The left half of a toy robot's pelvis carries the left leg, which swings 12° each way, and closes on a right half at the centre seam; 200,000 a year. Sizes count from that seam and from the hip axis. The hip pin is 4.5 mm, stepped to 4 mm at 14.2 mm out, with a clip 2.85 mm out that is pushed on from above; the thigh's face lies at 17.5 mm, and from 9.5 mm behind the hip it is open for rod and link. Level with the hip and 14.5 mm behind it runs a 3.5 mm steel rod, fixed in the right half, which holds a leg link whose near face is 27.2 mm out and pulls with 57 N. A rocker, 3.6 mm thick on a vertical 5 mm spindle at the seam, sits 8.5 mm below the hip, swings 5.6° each way and reaches into the thigh. The torso closes round the top, with a 7.4 mm screw post running fore and aft 10 mm above the hip, and motor leads with plugs 5 mm across pass to the thigh.

One ABS shell, moulded in a two-plate mould that opens sideways, can hold all these bearings, since pin and rod both lie along the opening direction.

The hip bore runs from 2.9 to 17.2 mm. A bore that long needs draft, so it fits the pin only where it counts: 4.65 mm over the outer 3 mm, and 4.15 mm at the inner end. An 8 mm boss ends just behind the clip.

A sleeve follows the rod out to 27 mm, where its end keeps the link in place with 0.2 mm to spare. The rod slips into this half at 3.55 mm, because a press fit in both halves would fight the screws.

The rocker leaves through a window 8.2 mm wide, whose edges are its stops. Half of each spindle bearing is moulded in shelves above and below it. The neck is open at the top, for clip and leads, and has a flange that the torso traps. Three counterbored posts take the screws, two of them beside the rocker.

The part in CadQuery (millimetres):

```python
"""Pelvis left. X runs backward, Y up from the ground and Z out from the seam; the hip axis lies at X 0, Y 140."""

import math
import cadquery as cq

WALL = 1.8
DRAFT = 1.5
CORE_DRAFT = 0.7
PLAY, CLOSE_PLAY = 0.2, 0.15  # on the diameter, and the first between faces too; the second at the pivots that keep the robot upright
LAND = 3  # the parallel length of a bore that a steel pin fits; the rest has draft
REACH = 60  # further than any shell is deep
CLEAR_D = 2.5
BOSS_D, TOWER_D, WELL_D, SEAT_T, SPIGOT = 4.6, 7.4, 4.9, 1.6, 0.8
PLUG_WAY = 6  # every hole on the way of a lead lets its plug through
LEG_X = 29
HIP = (0, 140)
LINK_BACK = 14.5
LINK_T = 3.6
LINK_PIN_D = 3.5
LINK_SLEEVE_D = 6
LINK_ROD_SEAT = 13.5
LINK_TOP = (HIP[0] + LINK_BACK, HIP[1])
HIP_PIN_D = 4.5
HIP_TIP_D = 4
HIP_BOSS_D = 8
ROCKER_Z = 131.5
HIP_WIRE_HOLE = (-7.4, 141.6)
PELVIS = [(-17, 152.3), (-19, 142, 10), (-15.5, 131, 8), (-7, 126.5, 10), (7, 126.5, 10), (16.5, 132, 10), (18.5, 142, 10), (16.5, 152.3)]
PELVIS_HALF, PELVIS_BOSS_END = 17.2, 2.9
CROTCH_HALF, CROTCH_TOP = 4.8, 138.5
PELVIS_NECK, PELVIS_FLANGE, PELVIS_NECK_HALF = (-9, 148, 9, 162.5), (-10.4, 154.5, 10.4, 157, 0.5), 15  # inside the torso
PELVIS_SCREWS, WAIST_SCREW_Z = [(-9.8, 134.8), (9.8, 134.8), (5, 158.4)], 150
SPINDLE_D = 5
SPINDLE_HALF = 3.8
ROCKER_T = 3.6
ROCKER_STOP = 4.1


def slope(degrees):
    return math.tan(math.radians(degrees))


def oblong(x0, y0, x1, y1, radius=0):
    return [(x0, y0, radius), (x1, y0, radius), (x1, y1, radius), (x0, y1, radius)]


def stroke(a, b, width):
    """The outline of a round-ended bar from a to b."""
    a, b = cq.Vector(*a), cq.Vector(*b)
    way = (b - a).normalized() * (width / 2)
    side = cq.Vector(-way.y, way.x)
    ends = (a - way - side, b + way - side, b + way + side, a - way + side)
    return [(p.x, p.y, 0.42 * width) for p in ends]


def contour(outline, z=0, inset=0):
    """The outline as a wire at height z, each side moved in by inset."""
    points = [cq.Vector(x, y, z) for x, y, *_ in outline]
    hand = math.copysign(1, sum(a.cross(b).z for a, b in zip(points, points[1:] + points[:1])))
    ways = [(b - a).normalized() for a, b in zip(points, points[1:] + points[:1])]
    turns = [math.atan2(ways[k - 1].cross(way).z, ways[k - 1].dot(way)) for k, way in enumerate(ways)]
    points = [p + (cq.Vector(-way.y, way.x) + way * math.tan(turn / 2)) * (hand * inset) for p, way, turn in zip(points, ways, turns)]
    sides = [(b - a).Length for a, b in zip(points, points[1:] + points[:1])]
    radii = [max(c[2] - inset * hand * math.copysign(1, turn), 0.25) if c[2:] and c[2] else 0 for c, turn in zip(outline, turns)]
    wants = [r * abs(math.tan(turn / 2)) for r, turn in zip(radii, turns)]
    shares = [min(1, 0.94 * side / (want + after + 1e-9)) for side, want, after in zip(sides, wants, wants[1:] + wants[:1])]
    backs = [want * min(shares[k - 1], shares[k]) for k, want in enumerate(wants)]
    edges = []
    for k, (p, way, back) in enumerate(zip(points, ways, backs)):
        after = (k + 1) % len(points)
        if back:
            edges.append(cq.Edge.makeTangentArc(p - ways[k - 1] * back, ways[k - 1], p + way * back))
        edges.append(cq.Edge.makeLine(p + way * back, points[after] - way * backs[after]))
    return cq.Wire.assembleEdges(edges)


def pad(outline, *levels):
    """A solid that rises through the levels (height, inset) of one outline."""
    return cq.Workplane(obj=cq.Solid.makeLoft([contour(outline, z, inset) for z, inset in levels], True))


def prism(outline, z0, z1, draft=DRAFT):
    """The outline from z0 to z1, narrowing upward by the draft (widening, if that is negative)."""
    return pad(outline, (z0, 0), (z1, (z1 - z0) * slope(draft)))


def turned(profile, at):
    """A solid of revolution through the profile (radius, height), closed along its axis."""
    corners = [(0, profile[0][1]), *profile, (0, profile[-1][1])]
    return (
        cq.Workplane("XZ")
        .polyline(corners)
        .close()
        .revolve(360, (0, 0, 0), (0, 1, 0))
        .rotate((0, 0, 0), (0, 0, 1), 37)
        .translate((*at, 0))
    )


def peg(at, d, z0, z1, draft=CORE_DRAFT):
    """A round of diameter d at z0 that narrows upward by the draft."""
    return turned([(d / 2, z0), (d / 2 - (z1 - z0) * slope(draft), z1)], at)


def under_parting(z=0):
    return cq.Workplane(origin=(-300, -300, z - 80)).box(600, 700, 80, centered=False)


def bore(at, d, z, depth):
    """A drafted hole with a lead-in that goes up from height z."""
    return turned([(d / 2 + 0.35, z - 0.1), (d / 2, z + 0.25), (d / 2 - depth * slope(0.55), z + depth)], at)


def rib(x0, y0, x1, y1, z):
    """A rib that hangs from a shell down to height z; left standing in the inside."""
    return prism(oblong(x0, y0, x1, y1), z, REACH / 2 + 3, -0.55)


def well(at, z):
    """The counterbore and clearance hole down a tower that meets its boss at height z; sunk from the outside."""
    seat = z + SEAT_T
    return turned([(CLEAR_D / 2, z - 0.1), (CLEAR_D / 2, seat), (WELL_D / 2, seat), (WELL_D / 2 + (REACH - seat) * slope(0.55), REACH)], at)


def pelvis_form():
    """One side of the pelvis, with its hip bearing, the sleeve of the link rod and half of the rocker's bearings. The rod is pressed into the half with the bosses."""
    shoulder, shelf, post = LEG_X - LINK_T / 2 - PLAY, ROCKER_T / 2 + 2 * PLAY, TOWER_D / 2 + 0.3
    rod, pin, tip = (LINK_PIN_D + 0.05) / 2, (HIP_PIN_D + CLOSE_PLAY) / 2, (HIP_TIP_D + CLOSE_PLAY) / 2

    crotch = pad(PELVIS, (-0.9, -0.6), (CROTCH_HALF - 0.8, -0.5), (CROTCH_HALF + 0.2, 0.5)).intersect(
        prism(oblong(-25, 120, 25, CROTCH_TOP), -2, 8)
    )
    outside = (
        pad(PELVIS, (-1, 0), (10, 0.3), (10.8, 1.1), (PELVIS_HALF - 1.2, 1.3), (PELVIS_HALF, 2.2))
        .union(crotch)
        .union(prism(oblong(*PELVIS_NECK), -0.8, PELVIS_NECK_HALF, CORE_DRAFT))
        .union(prism(oblong(*PELVIS_FLANGE), -0.6, PELVIS_NECK_HALF + 0.8, CORE_DRAFT))
        .union(peg(LINK_TOP, LINK_SLEEVE_D, 9, shoulder, 0.55))
        .cut(turned([(rod, LINK_ROD_SEAT + LAND), (rod + 0.1, shoulder + 0.1)], LINK_TOP))
        .cut(turned([(tip, PELVIS_BOSS_END - 0.1), (tip + 0.1, PELVIS_HALF - LAND - 1), (pin, PELVIS_HALF - LAND), (pin, PELVIS_HALF - 0.3), (pin + 0.35, PELVIS_HALF + 0.05)], HIP))
        .cut(peg(HIP_WIRE_HOLE, PLUG_WAY, PELVIS_HALF - WALL - 0.3, 20, -DRAFT))
        .cut(prism(oblong(-ROCKER_STOP, ROCKER_Z - shelf + PLAY, ROCKER_STOP, ROCKER_Z + shelf - PLAY, 0.3), PELVIS_HALF - WALL - 0.3, 20, -DRAFT))
    )
    for at in PELVIS_SCREWS:
        outside = outside.cut(well(at, SPIGOT))

    reach = PELVIS_SCREWS[1][0] - 1.6
    spindle = (
        cq.Workplane(cq.Plane((HIP[0], ROCKER_Z - SPINDLE_HALF - 0.1, 0), (0, 0, -1), (0, 1, 0)))
        .circle((SPINDLE_D + CLOSE_PLAY) / 2)
        .extrude(2 * SPINDLE_HALF + 0.6)
    )
    inside = (
        under_parting()
        .union(pad(PELVIS, (-1, WALL), (9.5, WALL + 0.3), (PELVIS_HALF - WALL, WALL + 1.3)))
        .union(prism(oblong(PELVIS_NECK[0] + WALL, PELVIS_NECK[1], PELVIS_NECK[2] - WALL, PELVIS_NECK[3] + 2), -1, PELVIS_NECK_HALF - WALL, CORE_DRAFT))
        .cut(rib(-reach, ROCKER_Z + shelf, reach, ROCKER_Z + shelf + 1.6, 0.05))
        .cut(rib(-5, ROCKER_Z - shelf - 2, 5, ROCKER_Z - shelf, 0))
        .union(spindle)
        .cut(peg(HIP, HIP_BOSS_D, PELVIS_BOSS_END, REACH, -0.55))
        .cut(peg(LINK_TOP, LINK_SLEEVE_D + 0.9, 0.05, REACH, -0.55))
        .cut(rib(HIP[0] - 1.6, ROCKER_Z + shelf + 1, HIP[0] + 1.6, HIP[1], PELVIS_BOSS_END + 0.5))
        .cut(rib(HIP[0], HIP[1] - 0.7, LINK_TOP[0], HIP[1] + 0.7, PELVIS_BOSS_END + 2))
    )
    for x, y in PELVIS_SCREWS[:2]:
        inside = inside.cut(prism(stroke((x, y), (1.35 * x, y - 4), 3.4), 0.05, 30, -0.55))
    for at in PELVIS_SCREWS:
        inside = inside.cut(peg(at, TOWER_D, 0.05, REACH, -CORE_DRAFT))
    for at in PELVIS_SCREWS:
        inside = inside.union(bore(at, BOSS_D + PLAY, 0, SPIGOT))

    waist_screw = (
        cq.Workplane("YZ")
        .polyline([(WAIST_SCREW_Z - post - 0.3, -1), (WAIST_SCREW_Z + post + 0.3, -1), (WAIST_SCREW_Z + post, post), (WAIST_SCREW_Z - post, post)])
        .close()
        .extrude(25, both=True)
        .edges("|X and >Z")
        .fillet(3)
    )
    inside = inside.union(
        turned([(rod + 0.6, -0.1), (rod + 0.3, 0.4), (rod + 0.15, LINK_ROD_SEAT - 0.5), (rod, LINK_ROD_SEAT), (rod, LINK_ROD_SEAT + LAND)], LINK_TOP)
    ).union(waist_screw)
    return outside, inside


outside, inside = pelvis_form()

result = outside.cut(inside)
```
